A slewing actuator with an upright shaft turns the head that holds an 800 kg pane. Two of these parts, one on top of the shaft and one below, connect it to a welded box in front.

From the shaft's axis, the box's rear wall is 108 mm ahead and 216 mm wide. Each shaft end is a flat face 142 mm in diameter with eight M12 threads, 22 mm deep, equally spaced on a 116 mm circle, one of them straight ahead. The two arms lie 201 mm apart, middle to middle. A stainless shim, 0.46 mm thick as drawn and chosen at assembly, fills the gap between each arm and its shaft end.

Together they pass on 4.8 kN m of drive, and 5.4 kN m when the head is stalled and the relief valve opens. An upright pane also pulls one arm and pushes the other with about 23 kN, and its weight, 9 kN with the cup frame, bears across the pair. They work outdoors, 100 a year.

The large loads act in the plane of the arm, so a flat plate is enough: S355, 15.88 mm thick, cut by laser and welded to the box. The end over the shaft is a half round of 72 mm radius, just covering the 142 mm face. From there it runs forward 144 mm wide, and at that width 23 kN is only about 10 MPa. Half the weight bends it over the 50 mm between the foremost screw and the box, at about 37 MPa.

The joint to the shaft decides more. Each arm takes half the drive, 2.4 kN m. Eight M12 screws of class 10.9, tightened to 115 N m, clamp with roughly 55 kN each. Friction then holds 8 x 55 x 0.15 x 0.058 = 3.8 kN m. The pane's pull works on the same faces: at the worst screw it adds 23 / 8 = 2.9 kN to the drive's 2.4 / (8 x 0.058) = 5.2 kN. That makes 8.1 kN, where friction holds 55 x 0.15 = 8.3 kN, so with both at once the joint only just holds. At the relief valve it does not: the drive's part rises to 2.7 / (8 x 0.058) = 5.8 kN and the sum to 8.7 kN, and the arm slips on its shaft end. So the screws must change to class 12.9, zinc-flake coated because electroplating can make them brittle, and tightened to 135 N m. They clamp with roughly 65 kN each, and friction holds 65 x 0.15 = 9.8 kN. For that the flange face stays free of paint.

The eight 13.5 mm holes are drilled. Their clearance lets the welded box find its place on the shaft before the screws are tightened.

The model, in CadQuery:

```python
"""Yoke arm."""

import cadquery as cq

T16 = 15.88
CLEAR = {3: 3.4, 4: 4.5, 5: 5.5, 6: 6.6, 8: 9, 10: 11, 12: 13.5, 16: 17.5}  # clearance holes
YOKE_R = 72
YOKE_CIRCLE = 116
YOKE_SCREWS = 8
BOX_X = (-222, -108)


arm = (
    cq.Workplane("XY")
    .moveTo(0, YOKE_R)
    .lineTo(BOX_X[1], YOKE_R)
    .lineTo(BOX_X[1], -YOKE_R)
    .lineTo(0, -YOKE_R)
    .threePointArc((YOKE_R, 0), (0, YOKE_R))
    .close()
    .polarArray(YOKE_CIRCLE / 2, 0, 360, YOKE_SCREWS)
    .circle(CLEAR[12] / 2)
    .extrude(T16 / 2, both=True)
)

result = arm
```
